Each cabinet has two doors and each door needs a handle, so 2,000 a year. An adult's fingers must fit behind it, and children will tug at it with up to 150 N while the door is locked.

It also acts as the door's stop. When the door folds right back, the handle meets the cabinet's side and takes up to 167 N, pressed towards the door.

Datum: the door's front face, at the handle's centre. The door is 15 mm thick and can be cut up to 6 mm deep from the front and drilled from behind. The handle stands upright. A lock with a 24 mm face sits 101 mm above the centre and needs room for a key. Depth in front of the door is limited to 50 mm. Nothing on it may catch sleeves or scratch the varnished side.

A flat bridge cut from 12 mm birch plywood needs no mould or die. It is 106 mm long and stands 36 mm out, with an opening 70 mm long and 22 mm deep for the fingers. That leaves a bar 14 mm deep. With 150 N at its middle, 150 x 70 / 4 is 2.6 Nm, or about 9 N/mm² in the rounded section.

The legs are 18 mm wide and run 6 mm into the door, so the feet can't twist. Each has a 2.5 mm pilot hole, 26.5 mm deep, for a 3.5 x 35 screw from inside the door.

The outer corners have a 22 mm radius and the opening 8 mm, which a router cutter can follow. All long edges are rounded to 5 mm from both faces. The hand and the cabinet's side therefore meet no sharp edge.

The model, in CadQuery:

```python
"""Pull. X runs up the door and Y out of it. The origin is at the handle's centre, level with
the ends of its feet, so the door's front face lies at Y = 6."""

import cadquery as cq

PLY = 15
HOUSE = 6
PULL_SCREW = (3.5, 35)
PILOT = {3: 2.1, 3.5: 2.5, 4: 2.8}
PULL_L = 106
PULL_T = 12
PULL_EDGE_R = 5
PULL_H, PULL_LEG, PULL_GAP, PULL_OUTER_R, PULL_INNER_R = 36, 18, 22, 22, 8
PULL_SCREW_XS = [-(PULL_L - PULL_LEG) / 2, (PULL_L - PULL_LEG) / 2]


def pilot(body, screw, through, plane, points):
    """Pilot holes for screws that first pass through so much of another piece."""
    return (
        body.copyWorkplane(cq.Workplane(plane))
        .pushPoints(points)
        .hole(PILOT[screw[0]], screw[1] - through + 0.5)
    )


opening = (
    cq.Workplane("XY")
    .rect(PULL_L - 2 * PULL_LEG, 2 * (HOUSE + PULL_GAP))
    .extrude(PULL_T / 2, both=True)
    .edges("|Z")
    .fillet(PULL_INNER_R)
)

pull = (
    cq.Workplane("XY")
    .moveTo(0, (HOUSE + PULL_H) / 2)
    .rect(PULL_L, HOUSE + PULL_H)
    .extrude(PULL_T / 2, both=True)
    .edges("|Z and >Y")
    .fillet(PULL_OUTER_R)
    .cut(opening)
    .faces("<Z or >Z")
    .edges("not <Y")
    .fillet(PULL_EDGE_R)
)
pull = pilot(pull, PULL_SCREW, PLY - HOUSE, "XZ", [(x, 0) for x in PULL_SCREW_XS])

result = pull
```
